This part lets the thumb feel a pipette's measuring stop, then yields 2 mm for the blow-out and ends the stroke. It is pushed up against a lip with a 6 mm opening, inside an acetal sleeve bored 8.0 mm at the lip and 8.3 mm lower down; from the lip's underside, a steel rod head with a flat 4.9 mm across lands at zero height, an acetal plug lies 16.5 mm below, and between them works a spring 5.9 mm inside, 7.5 mm outside and 15 mm long when fitted, giving 11.9 N there and 15.9 N after the 2 mm. The piston's 3.2 mm pusher slides through the middle, the rod head brings up to 31 N, and 50,000 are needed a year for use at 5 to 40 °C.

The part must be a stop face, a spring seat and an end stop at once, so I make it a flange with a tube below.

The flange is 7.7 mm across and 1.5 mm thick. Lip and rod head both meet its flat top, so an error in its thickness doesn't move the measuring stop.

The tube is 13 mm long inside a spring of 15 mm, so it lands on the plug after exactly 2 mm. It stands under the ring where the rod head presses and carries the load straight down. At the worst push it takes what the spring doesn't: (31 − 16)/11.5 mm² = 1.3 MPa at its end. Its outside, 5.6 mm tapering to 5.4 mm, also keeps the spring centred.

The bore is 3.5 mm at the top, 0.15 mm a side round the pusher, and opens slightly downward for the moulding core.

PA6 is tough under repeated knocks from the steel head, and it runs against acetal as an unlike plastic, which limits wear.

CAD program (build123d, mm):

```python
"""Stop washer."""

from build123d import *

BLOW_OUT = 2
WASHER_T = 1.5
WASHER_R = 3.85
BLOW_SPRING = (0.8, 7.5, 6, 21, 15)
PUSHER_R = 1.6


def spin(points, mode=Mode.ADD):
    """Revolves a profile of (radius, height) about Z."""
    with BuildSketch(Plane.XZ) as profile:
        with BuildLine():
            Polyline(*points, close=True)
        make_face()
    return revolve(profile.sketch, Axis.Z, mode=mode)


tube = BLOW_SPRING[4] - BLOW_OUT
with BuildPart() as washer:
    spin([(PUSHER_R + 0.15, 0), (WASHER_R, 0), (WASHER_R, -WASHER_T), (2.8, -WASHER_T), (2.68, -WASHER_T - tube), (PUSHER_R + 0.28, -WASHER_T - tube)])

result = washer.part
```
